A camera arm in a dry ROV hull swings through 270° about a fixed 12 mm hard-anodised shaft, and this wheel is both its bearing and its gear. A servo drives it through a module 1 pinion of 36 teeth at 36 mm centres, with 0.45 N m in normal use and 1.4 N m at peak. Along the shaft, measured from the middle, two bush ends at ±18 mm locate it, and the pinion's teeth reach from -18.3 to -12.8 mm. The arm is a 2 mm plate that lies on the wheel's face at -11.8 mm. It has a 17.4 mm centre hole and three M3 clearance holes on radius 12.5 mm. Nobody can grease it once the hull is closed. Quantity: 600 a year.

With no grease and a slow swing, acetal on hard anodising runs dry, and the same piece can carry the teeth. I turn it from bar and hob 36 teeth of module 1, which gives the 1:1 ratio that the centres ask for.

The rim is 6 mm wide, and the pinion meets 5 mm of it. At peak the tooth force is 1.4 / 0.018 = 78 N, and the root sees about 78 / (5 × 1 × 0.38) = 41 MPa. In normal use it is a third of that.

The hub runs on to a total length of 35.6 mm. It leaves 0.2 mm at each bush end, and the long bore of 12.1 mm keeps the arm from rocking. Its 17 mm outside centres the arm's plate. Three M3 holes go right through the rim, with 2.7 mm of material left to the tooth roots.

The part in build123d (millimetres):

```python
"""Tilt wheel. Its long hub runs on the centre shaft, between the ends of the frame's bushes."""

import math
from build123d import *

MODULE, BACKLASH = 1, 0.1
TILT_TEETH = 36
TILT_GEAR_Z0, TILT_GEAR_Z1, TILT_HUB_D, ARM_SCREW_R = -17.8, -11.8, 17, 12.5
TILT_BORE = 12.1


def sin(angle):
    return math.sin(math.radians(angle))


def cos(angle):
    return math.cos(math.radians(angle))


def polar(r, angle, centre=(0, 0)):
    return (centre[0] + r * cos(angle), centre[1] + r * sin(angle))


def outline(*corners):
    """A face in XY through corners (x, y) or (x, y, corner radius)."""
    with BuildSketch() as sketch:
        turn = sum(a[0] * b[1] - a[1] * b[0] for a, b in zip(corners, corners[1:] + corners[:1]))
        Polygon(*[c[:2] for c in (corners if turn > 0 else corners[::-1])], align=None)
        for corner in corners:
            if len(corner) > 2:
                fillet(sketch.vertices().sort_by_distance((*corner[:2], 0))[0], corner[2])
    return sketch.sketch


def half_section(*corners):
    """Half the section of a turned piece, through corners (diameter, z) or (diameter, z, chamfer)."""
    spots, points = [Vector(c[0] / 2, c[1]) for c in corners], []
    for k, (corner, spot) in enumerate(zip(corners, spots)):
        beside = (spots[k - 1], spots[(k + 1) % len(spots)])
        points += [spot + (b - spot).normalized() * corner[2] for b in beside] if len(corner) > 2 else [spot]
    return Plane.XZ * outline(*[(p.X, p.Y) for p in points])


def teeth(count):
    """An involute spur gear of 20 degrees, with a tooth on +x."""
    pitch = MODULE * count / 2
    base, tip, root = pitch * cos(20), pitch + MODULE, pitch - 1.25 * MODULE

    def roll(r):
        angle = math.acos(min(base / r, 1))
        return math.degrees(math.tan(angle) - angle)

    half = 90 / count - math.degrees(BACKLASH / 2 / pitch) + roll(pitch)
    flank = [(r, half - roll(r)) for r in (root + (tip - root) * k / 4 for k in range(5))]
    edges = []
    for k in range(count):
        at = 360 * k / count
        rise, fall = [polar(r, at - a) for r, a in flank], [polar(r, at + a) for r, a in flank[::-1]]
        edges += [Edge.make_spline([Vector(p) for p in rise]), Edge.make_line(rise[-1], fall[0]), Edge.make_spline([Vector(p) for p in fall]),
                  Edge.make_line(fall[-1], polar(root, at + 360 / count - flank[0][1]))]
    return Face(Wire(edges))


with BuildPart() as wheel:
    extrude(Pos(0, 0, TILT_GEAR_Z0) * teeth(TILT_TEETH), TILT_GEAR_Z1 - TILT_GEAR_Z0)
    revolve(half_section((0, TILT_GEAR_Z1), (TILT_HUB_D, TILT_GEAR_Z1), (TILT_HUB_D, -TILT_GEAR_Z0, 0.5), (0, -TILT_GEAR_Z0)), Axis.Z)
    Hole(TILT_BORE / 2)
    chamfer(wheel.edges(Select.LAST).filter_by(GeomType.CIRCLE), 0.5)
    with PolarLocations(ARM_SCREW_R, 3, 60):
        Hole(1.5)

result = wheel.part
```
